The upper half of a robot wrist's gearbox hangs under the wrist arm and carries the torch drive.

Datum: tool axis (0,0); heights from the bending axis.
- Wrist arm: foot at −150, bearing from y 34 to 62; M6 at (±33,51), 4 mm dowels at (±17,54)
- Ring gear: 92 mm, from −171 to −163, 3 mm screw heads above
- Pinion: 60 mm, at (−74,0), same height
- Gearhead on top at (−74,0): 30 mm pilot with O-ring, four M3 on 46 mm
- Turning neck: 45 mm, seal 45 × 55 × 7
- Lower housing: joint at −173, M4 from below, six on a 106 mm circle from 30°, others at (−102,32) and (−102,−29); 4 mm dowels at (53,0) and (−64,−38)
- M8 × 1 grease inlet and vent
- 10 N m at the foot
- 1,000 a year

Nearly every face here is a seat, so a casting would save little. I mill the case from 25 mm 6061 plate, faced on both sides to 23 mm. Both gear rooms, the seal seat, the gearhead's pilot and the dowel holes that place the lower housing are cut in one set-up, which holds the 74 mm between the gears.

The rooms are 95 and 63 mm across, 1.5 mm clear of the teeth, and 14 mm deep, which leaves 1 mm over the ring gear's screw heads. A 9 mm deck remains for the 7 mm seal and the gearhead.

Two M6 screws go up into the foot from counterbores that the lower housing covers. With only 11 mm from the screws to the foot's outer edge, 10 N m pulls about 0.5 kN on each, well under their clamping force. The outline wraps these features with 10 and 12 mm corners.

The model, in build123d:

```python
"""Gear case."""

import math
from typing import NamedTuple
from build123d import *

DRAFT = 1.5
PILOT_LEAD = 2.1
PORT_D = 8
PORT_PITCH = 1
PITCH = {3: 0.5, 4: 0.7, 5: 0.8, 6: 1, 8: 1.25, 10: 1.5, 12: 1.75, 14: 2}  # ISO 261
CLEAR = {3: 3.4, 4: 4.5, 5: 5.5, 6: 6.6, 8: 9, 10: 11, 12: 13.5, 14: 15.5, 16: 18}  # ISO 273 medium, but for M16, where it has 17.5
GEAR_TOP = -150
GEAR_SPLIT = -173
GEAR_CASE_R = 59
MODULE = 1
J6_TEETH = (90, 58)
POD_X = -MODULE * sum(J6_TEETH) / 2
RETAINER_PCD = 106
FLANGE_NECK = 45
X, Y, Z = Vector(1, 0, 0), Vector(0, 1, 0), Vector(0, 0, 1)


class Servo(NamedTuple):
    """AC servomotor: the flange's face on z = 0, the shaft along +z."""
    square: float
    flange: float
    pilot: float
    pcd: float
    screw: int
    shaft: float
    shaft_l: float
    key: float
    frame_l: float
    cap: float
    cap_l: float
    nub_l: float
    sockets: tuple  # terminal box: its back, its mouth, width, height
    sideways: bool = False  # the plugs go into the box's side


MINI = Servo(40, 5, 30, 46, 3, 8, 25, 0, 79, 39, 18, 0, (-18, -34, 24, 9))


def facing(at, out, across=None):
    """The plane through a point that looks along out."""
    return Plane(Vector(at), across or (Y if abs(Vector(out).X) > 0.9 else X), Vector(out))


def polar(r, angle, z=0):
    return Vector(r * math.cos(math.radians(angle)), r * math.sin(math.radians(angle)), z)


def ring(at, out, pcd, count, start=0):
    return [facing(at, out).from_local_coords(polar(pcd / 2, start + 360 * k / count)) for k in range(count)]


def shifted(points, by):
    return [Vector(p) + by for p in points]


def outline(circles, out=Z, level=0, inset=0):
    """The face inside a band drawn anticlockwise round circles (u, v, r); a negative r is a hollow. u and v are the two axes beside out."""
    lay = lambda p: (level, p.X, p.Y) if out.X else (p.X, level, p.Y) if out.Y else (p.X, p.Y, level)
    wheels = [(Vector(u, v), r - inset) for u, v, r in circles]
    pairs = list(zip(wheels, wheels[1:] + wheels[:1]))
    normals = [math.degrees(math.atan2((b - a).Y, (b - a).X) - math.acos((r - s) / (b - a).length)) for (a, r), (b, s) in pairs]
    edges = []
    for k, ((a, r), (b, s)) in enumerate(pairs):
        come, go = normals[k - 1], normals[k]
        turn = (go - come) % 360 if r > 0 else -((come - go) % 360)
        edges.append(Edge.make_three_point_arc(*(lay(a + polar(r, t)) for t in (come, come + turn / 2, go))))
        edges.append(Edge.make_line(lay(a + polar(r, go)), lay(b + polar(s, go))))
    face = Face(Wire(edges))
    return face if face.normal_at().dot(out) > 0 else -face


def boss(circles, out, level, height, edge=0, inset=0, draft=DRAFT):
    """A drafted block on an outline, its far edge rounded."""
    with BuildPart(mode=Mode.PRIVATE) as block:
        extrude(outline(circles, out, level, inset), amount=height, taper=draft)
        if edge:
            fillet(block.faces().sort_by(Axis((0, 0, 0), out))[-1].edges(), edge)
    return block.part


def turned(profile, at=(0, 0, 0), out=Z):
    """A solid of revolution from corners (r, height) or (r, height, fillet)."""
    plane = facing(at, out)
    with BuildPart(mode=Mode.PRIVATE) as solid:
        with BuildSketch(Plane(plane.origin, plane.x_dir, -plane.y_dir)) as half:
            Polygon(*[p[:2] for p in profile], align=None)
            for r, height, radius in (p for p in profile if len(p) > 2):
                fillet(half.vertices().sort_by_distance((r, height, 0))[0], radius)
        revolve(axis=Axis(plane.origin, plane.z_dir))
    return solid.part


def cut(*tools):
    if tools:
        add(list(tools), mode=Mode.SUBTRACT)


class Bore(NamedTuple):
    """A round seat, recess or spot face: at is the middle of its floor, and it opens along out."""
    name: str
    at: tuple
    out: Vector
    d: float
    depth: float
    lead: float = 0  # lead-in chamfer of a seat that fits

    def cutters(self):
        r = self.d / 2
        mouth = [(r, self.depth - self.lead), (r + self.lead, self.depth)] if self.lead else [(r, self.depth)]
        return [turned([(0, 0), (r, 0), *mouth, (0, self.depth)], self.at, self.out)]


class Holes(NamedTuple):
    """Drilled holes from their mouths; thread is the tapped depth of a metric thread d."""
    name: str
    spots: list
    out: Vector
    d: float
    depth: float
    thread: float = 0
    reamed: bool = False
    pointed: bool = False  # ends in the drill's cone
    fine: float = 0  # pitch, if not the coarse one

    @property
    def pitch(self):
        return self.fine or PITCH[self.d]

    @property
    def drill(self):
        return round(self.d - self.pitch + 0.01, 1) if self.thread else self.d

    def cutters(self):
        r, core = self.d / 2, self.drill / 2
        foot = [(r, -self.thread), (core, -self.thread), (core, -self.depth)] if 0 < self.thread < self.depth else [(r, -self.depth)]
        hole = turned([(0, 1), (r, 1), *foot, (0, -self.depth - 0.6 * r * self.pointed)])
        return [Plane(Vector(p), z_dir=self.out).location * hole for p in self.spots]


def tapped(name, spots, out, d, thread):
    return Holes(name, spots, out, d, thread + math.ceil(3 * PITCH[d]), thread)


def ports(name, spots, out, depth, thread=None):
    return Holes(name, spots, out, PORT_D, depth, thread or depth, fine=PORT_PITCH)


def machine(features):
    for feature in features:
        if not isinstance(feature, Holes):
            cut(*feature.cutters())
    cut(*[tool for feature in features if isinstance(feature, Holes) for tool in feature.cutters()])


FOOT_SPOTS = [(s * 33, 51, GEAR_TOP) for s in (1, -1)]
FOOT_DOWELS = [(s * 17, 54, GEAR_TOP) for s in (1, -1)]
GEAR_OUTLINE = [(0, 0, GEAR_CASE_R), (34, 52, 10), (-34, 52, 10), (-99, 30, 12), (-99, -27, 12)]
GEAR_DECK = GEAR_TOP - 9
RETAINER_SPOTS = ring((0, 0, 0), Z, RETAINER_PCD, 6, 30)
TAIL_SPOTS = [Vector(-102, 32, 0), Vector(-102, -29, 0)]
SPLIT_DOWELS = [(RETAINER_PCD / 2, 0, GEAR_SPLIT), (-64, -38, GEAR_SPLIT)]
GEARHEAD_SPOTS = ring((POD_X, 0, GEAR_TOP), Z, MINI.pcd, 4, 45)
J6_PORTS = [ports("grease port", [polar(GEAR_CASE_R, angle, GEAR_DECK - 4)], polar(1, angle), 13) for angle in (258, 310)]  # inlet and vent
GEAR_CASE_CUTS = [
    Bore("gear room", (0, 0, GEAR_DECK), -Z, MODULE * J6_TEETH[0] + 5, GEAR_DECK - GEAR_SPLIT),
    Bore("pinion room", (POD_X, 0, GEAR_DECK), -Z, MODULE * J6_TEETH[1] + 5, GEAR_DECK - GEAR_SPLIT),
    Bore("seal seat", (0, 0, GEAR_DECK + 7), -Z, FLANGE_NECK + 10, 7, 0.5),
    Bore("neck hole", (0, 0, GEAR_TOP + 0.5), -Z, FLANGE_NECK + 2, 2.5),
    Bore("gearhead pilot", (POD_X, 0, GEAR_TOP + 0.5), -Z, MINI.pilot, 9.5, 0.3),
    Holes("counterbores", shifted(FOOT_SPOTS, Z * (GEAR_SPLIT - GEAR_TOP)), -Z, 11, 7),
    tapped("housing screws", shifted(RETAINER_SPOTS + TAIL_SPOTS, Z * GEAR_SPLIT), -Z, 4, 12),
    Holes("dowels", SPLIT_DOWELS, -Z, 4, 7, reamed=True),
    Holes("gearhead screws", GEARHEAD_SPOTS, Z, CLEAR[3], 10),
    Holes("wrist arm screws", FOOT_SPOTS, Z, CLEAR[6], 17),
    Holes("dowels", FOOT_DOWELS, Z, 4, 7, reamed=True),
    Bore("O-ring seat", (POD_X, 0, GEAR_TOP - 2.5), Z, MINI.pilot, 2.5, PILOT_LEAD),
    *J6_PORTS,
]
blank = boss(GEAR_OUTLINE, Z, GEAR_SPLIT, GEAR_TOP - GEAR_SPLIT, draft=0)
features = GEAR_CASE_CUTS

with BuildPart() as piece:
    add(blank)
    machine(features)

result = piece.part
```
